- Purpose: a boarding step on the side of a 1:14 excavator's track frame, shown folded up. It does not move.
- It is welded to the frame's flat outer face, which is the datum. Steps sit with their underside 35 mm and 68 mm above the ground.
- At the upper places the frame plate is cut away in the middle and backs only the step's two ends.
- A hinge ear stands at each end, welded to the frame after the step and set against it. The ears' inner faces are 34 mm apart, and they reach 11 mm out; nothing may stand out further.
- The shoes of the upper track run pass overhead, no lower than 90 mm above the ground.
- It meets mud, stones and knocks, and carries no working load.
- Eight on each machine, 800 a year.

A folded-up step shows its tread upright, so an L of sheet does the whole job: a 10 mm foot that meets the frame, and an 18 mm tread standing up from it. One bend makes it.

I use 1 mm stainless 304, laser-cut and bent with a 1 mm inside radius. It can stay bare, so stones have no paint to chip.

The 34 mm width fills the space between the ears and reaches the frame plate at both ends of the upper places. The tread ends 86 mm above the ground there, 4 mm below the track. Its face is 1 mm inside the ears' tips.

Fifteen openings of 4.4 x 3 mm make the tread a grating and let mud through. The lowest row starts 5 mm up, 3 mm clear of the bend, so bending does not distort it.

CAD program (CadQuery, mm):

```python
"""Track step."""

import cadquery as cq

STEP_HALF = 17


def make_track_step():  # fixed in its folded-up place
    step = (
        cq.Workplane("YZ")
        .moveTo(0, 0)
        .lineTo(8, 0)
        .tangentArcPoint((10, 2), relative=False)
        .lineTo(10, 18)
        .lineTo(9, 18)
        .lineTo(9, 2)
        .tangentArcPoint((8, 1), relative=False)
        .lineTo(0, 1)
        .close()
        .extrude(STEP_HALF, both=True)
    )
    windows = (
        cq.Workplane("XZ", origin=(0, 12, 10.7))
        .rarray(6, 4.2, 5, 3)
        .rect(4.4, 3)
        .extrude(4)
    )
    return step.cut(windows)


result = make_track_step()
```
